Body of a three-jaw air gripper; it is the cylinder and guides the jaws. Datum: lower face, z = 0. 600 a year.
- Piston: 44 mm bore, top stop z = 26, stroke 8.6 down. Its seal enters from below, past port A.
- Rod: 11.91 mm, sealed by a 12 × 1.5 O-ring.
- Hook on the rod: three arms 8.7 wide, 20 mm radius, sinking to z = 32.4.
- Jaws at 270/30/150°: 11.94 wide, three ribs a side, 17.5 across, 1.44 thick, pitch 4.1 from z = 36; 287 N inward each at z = 74.
- End cap: 44.92 mm spigot, 4.4 high; M4 screws at radius 26.5 under the jaws; 3 mm dowel there at 120°.
- Robot screws: M5 from above, radius 28, at 90/210/330°.
- Cover: 26.1 × 2, flush, M2.5 screws at radius 10.
- M5 air ports, also fed from below at (±6.5, -25); 6.5 bar.
- Two 4 mm round magnetic switches.
- Version plug: 4.4 × 1, glued into the top face at (-6.2, 22.9).

Jaws and piston both slide in this piece, so it is 7075-T6 bar, turned, then milled, and hard anodised. The 44 mm bore stops at z = 26 under a 6 mm floor that holds the rod and its seal. Above that, a pocket from z = 32 leaves 0.4 mm under the lowered hook.

The guides are 12 mm wide with three 1.5 mm grooves a side, so the ribs have 0.06 mm of play. Square flanks let a disc cutter make them. The head is 76 mm across to give the jaws guide length, while the body below is 64 mm and leaves 10 mm of wall for screws, risers and switch slots.

The bore's mouth opens to 45 mm, so the piston seal passes port A without touching its edge. Scallops 10 mm wide let the M5 heads down to z = 38.7. Both air ports sit on one milled flat, which seats their gaskets.

CAD program (CadQuery, mm):

```python
"""Housing."""

import cadquery as cq
from math import cos, hypot, isclose, radians, sin, tan

JAW_ANGLES = (270, 30, 150)
SIDE_ANGLES = (90, 210, 330)
EDGE = 0.2
LEAD = 0.3
SEAL_LEAD, SEAL_LEAD_LENGTH = 0.4, 0.8
HOUSING_H = 53
HEAD_D, HEAD_H, HEAD_FLAT, RIM_CHAMFER = 76, 14.3, 28.5, 0.6
BEVEL, BEVEL_ANGLE = 2, 30
FLANGE_T, FLANGE_FLAT = 6, 32.5
BODY_D = 64
MOUNT_R, MOUNT_D, SCALLOP_D = 28, 5.3, 10  # robot face: three M5 screws on a 56 mm circle
STAR_R, STAR_D = 17.5, 7  # seats for the springs of an optional pressure star
STAR_DEPTH = 20
RECESS_D = 27.2
DOT_AT = (-6.2, 22.9)
DOT_SEAT_D = 4.7
DOT_T = 1
SENSOR_ANGLES, SENSOR_SLOT_W = (230, 310), 3.7
SENSOR_R, SENSOR_D, SENSOR_FLOOR, SENSOR_LIPS = 29, 4.2, 28.5, 3.2  # C-slot for 4 mm round magnetic switches
WINDOW_W, WINDOW_H = 4.5, 4  # runs on through the end cap: a round switch slides in from the base, a flat-sided one turns in between the lips
FLANGE_TOP = HOUSING_H - HEAD_H
BODY_H = FLANGE_TOP - FLANGE_T
SENSOR_DEPTH = FLANGE_TOP - 2
BEVEL_H = BEVEL / tan(radians(BEVEL_ANGLE))
BORE_D, BORE_DEPTH, ROD_D, FLOOR_T = 44, 26, 12, 6
MOUTH_D, MOUTH_DEPTH, MOUTH_CONE = 45, 7.4, 1  # wider than the piston seal, which passes port A untouched
ROD_GROOVE_D = 14.4
SEAL_GROOVE_W = 2
POCKET_W, POCKET_REACH, POCKET_CORNER = 11.5, 21.5, 3.5  # room for the lowered wedge hook
POCKET_FLOOR = BORE_DEPTH + FLOOR_T
ROD_GROOVE_Z = BORE_DEPTH + (FLOOR_T - SEAL_GROOVE_W) / 2
PORT_X, PORT_A_Z, PORT_B_Z = 6.5, 6.5, 24.5  # room for fittings up to 13 mm across
PORT_FACE, PORT_FLAT_H = 30, BODY_H - 0.5  # one flat seats both gaskets
PORT_THREAD, PORT_DRILLED = 5.2, 6.8  # ISO 16030 M5 ports
PASSAGE_D, PASSAGE_Y, RISER_D, RISER_Y = 2.5, 19, 3, 25
PORTS = [(-PORT_X, PORT_A_Z), (PORT_X, PORT_B_Z)]
RISER_DEPTHS = [z - 1 for _, z in PORTS]
GUIDE_W = 12
GUIDE_DEPTH = 17
GROOVE_SPAN = 18
RIBS, RIB_T, RIB_PITCH = 3, 1.5, 4.1
GROOVE_END, GROOVE_RUNOUT = 5, 6
GUIDE_LEAD = 0.5  # lead-in all round the mouth of each guide
GUIDE_FLOOR = HOUSING_H - GUIDE_DEPTH
COVER_T = 2
COVER_SCREW_R = 10
COVER_THREAD, COVER_DRILLED = 3.7, 4.4
POT_SCREW_R = 26.5
POT_THREAD, POT_DRILLED = 24, 25.5  # in the housing
DOWEL_D = 3
DOWEL_DEPTH = 4.2
DOWEL_ANGLE = 120
DOWEL_FIT = 0.02  # a slip fit, captive between two blind holes
PITCH = {2.5: 0.45, 3: 0.5, 4: 0.7, 5: 0.8}
DRILL_POINT, REAM_STOCK, REAM_RUNOUT = 140, 0.2, 0.8


def polar(radius, angle):
    return radius * cos(radians(angle)), radius * sin(radians(angle))


def point_length(d):
    return d / 2 / tan(radians(DRILL_POINT / 2))


def turned(*profile):
    """A body of revolution about z from (radius, z) corners."""
    return cq.Workplane("XZ").polyline(profile).close().revolve(360, (0, 0, 0), (0, 1, 0))


def drilled(d, depth, mouth=0.0):
    """A blind hole along -z with its drill point and a chamfered mouth."""
    rim = [(d / 2 + mouth, 0), (d / 2, -mouth)] if mouth else [(d / 2, 0)]
    return turned((0, 0), *rim, (d / 2, -depth), (0, -depth - point_length(d)))


def reamed(d, depth):
    """A blind dowel hole along -z over its pilot hole."""
    pilot, end = round(d - REAM_STOCK, 1), depth + REAM_RUNOUT
    return turned((0, 0), (d / 2 + LEAD, 0), (d / 2, -LEAD), (d / 2, -depth), (pilot / 2, -depth), (pilot / 2, -end), (0, -end - point_length(pilot)))


def seat(d, depth, mouth=EDGE):
    """A flat-bottomed hole along -z with a chamfered mouth."""
    return turned((0, 0), (d / 2 + mouth, 0), (d / 2, -mouth), (d / 2, -depth), (0, -depth))


def tapped(d, thread, depth):
    """A blind metric thread along -z over its core hole."""
    core = d - PITCH[d]
    return turned((0, 0), (d / 2, 0), (d / 2, -thread), (core / 2, -thread), (core / 2, -depth), (0, -depth - point_length(core)))


def underside(hole, x, y):
    """A hole that is drilled upward from the lower face."""
    return hole.rotate((0, 0, 0), (1, 0, 0), 180).translate((x, y, 0))


def at_guide_mouth(edge):
    """Whether an edge lies where a jaw guide comes out through the rim of the head."""
    x, y, z = edge.positionAt(0.5).toTuple()
    aside = min(abs(x * sin(radians(a)) - y * cos(radians(a))) for a in JAW_ANGLES)
    return isclose(hypot(x, y), HEAD_D / 2, abs_tol=0.01) and aside < GROOVE_SPAN / 2 + EDGE and GUIDE_FLOOR - EDGE < z < HOUSING_H - 2 * RIM_CHAMFER


body, head, bore, mouth, rod = BODY_D / 2, HEAD_D / 2, BORE_D / 2, MOUTH_D / 2, ROD_D / 2
housing = turned(
    (mouth + SEAL_LEAD, 0), (body - LEAD, 0), (body, LEAD), (body, BODY_H), (head, BODY_H),
    (head, HOUSING_H - RIM_CHAMFER), (head - RIM_CHAMFER, HOUSING_H), (rod, HOUSING_H),
    (rod, ROD_GROOVE_Z + SEAL_GROOVE_W), (ROD_GROOVE_D / 2, ROD_GROOVE_Z + SEAL_GROOVE_W),
    (ROD_GROOVE_D / 2, ROD_GROOVE_Z), (rod, ROD_GROOVE_Z),
    (rod, BORE_DEPTH + LEAD), (rod + LEAD, BORE_DEPTH), (bore, BORE_DEPTH),
    (bore, MOUTH_DEPTH + MOUTH_CONE), (mouth, MOUTH_DEPTH), (mouth, SEAL_LEAD_LENGTH),
)

# Three sides: flange flat, ledge, head flat and bevel
side = (
    cq.Workplane("XZ")
    .polyline([(FLANGE_FLAT, 0), (HEAD_D, 0), (HEAD_D, HOUSING_H), (HEAD_FLAT - BEVEL, HOUSING_H),
               (HEAD_FLAT, HOUSING_H - BEVEL_H), (HEAD_FLAT, FLANGE_TOP), (FLANGE_FLAT, FLANGE_TOP)])
    .close()
    .extrude(head, both=True)
)
for angle in SIDE_ANGLES:
    housing = housing.cut(side.rotate((0, 0, 0), (0, 0, 1), angle))

# Jaw guides, their grooves and the wedge pocket
guide = cq.Workplane(origin=(0, 0, GUIDE_FLOOR)).box(HEAD_D, GUIDE_W, GUIDE_DEPTH, centered=(False, True, False))
for rib in range(RIBS):
    guide = guide.union(
        cq.Workplane(origin=(GROOVE_END - GROOVE_RUNOUT, 0, GUIDE_FLOOR + rib * RIB_PITCH))
        .box(HEAD_D, GROOVE_SPAN, RIB_T, centered=(False, True, False))
        .edges("|Z").fillet(GROOVE_RUNOUT)
    )
for angle in JAW_ANGLES:
    housing = housing.cut(guide.rotate((0, 0, 0), (0, 0, 1), angle))
housing = housing.edges().filter(at_guide_mouth).chamfer(GUIDE_LEAD)
pocket = (
    cq.Workplane(origin=(-POCKET_CORNER, 0, POCKET_FLOOR))
    .box(POCKET_REACH + POCKET_CORNER, POCKET_W, GUIDE_FLOOR - POCKET_FLOOR, centered=(False, True, False))
    .edges("|Z").fillet(POCKET_CORNER)
)
for angle in JAW_ANGLES:
    housing = housing.cut(pocket.rotate((0, 0, 0), (0, 0, 1), angle))
housing = housing.cut(turned((0, POCKET_FLOOR - LEAD), (rod, POCKET_FLOOR - LEAD), (rod + LEAD, POCKET_FLOOR), (0, POCKET_FLOOR)))

# Top face
housing = housing.cut(seat(RECESS_D, COVER_T).translate((0, 0, HOUSING_H)))
side_cuts = [
    seat(SCALLOP_D, HEAD_H).translate((MOUNT_R, 0, HOUSING_H)),
    cq.Workplane(origin=(MOUNT_R, 0, FLANGE_TOP)).box(SCALLOP_D, SCALLOP_D, HEAD_H, centered=(False, True, False)),
    drilled(STAR_D, STAR_DEPTH, EDGE / 2).translate((STAR_R, 0, HOUSING_H)),
    seat(MOUNT_D, FLANGE_TOP).translate((MOUNT_R, 0, FLANGE_TOP)),
    tapped(2.5, COVER_THREAD, COVER_DRILLED).translate((COVER_SCREW_R, 0, HOUSING_H - COVER_T)),
]
for side_cut in side_cuts:
    for angle in SIDE_ANGLES:
        housing = housing.cut(side_cut.rotate((0, 0, 0), (0, 0, 1), angle))
housing = housing.cut(seat(DOT_SEAT_D, DOT_T + EDGE).translate((*DOT_AT, HOUSING_H)))

# Sensor slots: entry window, lips, and the notch in the flange
slot_outline = (
    cq.Sketch()
    .slot(2 * WINDOW_H, WINDOW_W, 90)
    .rect(SENSOR_LIPS, 2 * BODY_H)
    .push([(0, BODY_H + FLANGE_T / 2)])
    .slot(FLANGE_T, SENSOR_SLOT_W, 90)
    .reset()
    .clean()
)
slot = cq.Workplane("YZ", origin=(SENSOR_FLOOR, 0, 0)).placeSketch(slot_outline).extrude(head - SENSOR_FLOOR)
for angle in SENSOR_ANGLES:
    housing = (
        housing.cut(slot.rotate((0, 0, 0), (0, 0, 1), angle))
        .cut(underside(drilled(WINDOW_W, WINDOW_H), *polar(SENSOR_R, angle)))
        .cut(underside(drilled(SENSOR_D, SENSOR_DEPTH), *polar(SENSOR_R, angle)))
    )

# Lower face
for angle in JAW_ANGLES:
    housing = housing.cut(underside(tapped(4, POT_THREAD, POT_DRILLED), *polar(POT_SCREW_R, angle)))
housing = housing.cut(underside(reamed(DOWEL_D + DOWEL_FIT, DOWEL_DEPTH), *polar(POT_SCREW_R, DOWEL_ANGLE)))

# Air ports on their flat, passages and risers
housing = housing.cut(
    cq.Workplane(origin=(0, -body - 1, 0)).box(BODY_D, body - PORT_FACE + 1, PORT_FLAT_H, centered=(True, False, False))
)
for (x, z), depth in zip(PORTS, RISER_DEPTHS):
    for hole in (tapped(5, PORT_THREAD, PORT_DRILLED), drilled(PASSAGE_D, PORT_FACE - PASSAGE_Y)):
        housing = housing.cut(hole.rotate((0, 0, 0), (1, 0, 0), 90).translate((x, -PORT_FACE, z)))
    housing = housing.cut(underside(drilled(RISER_D, depth), x, -RISER_Y))

result = housing
```
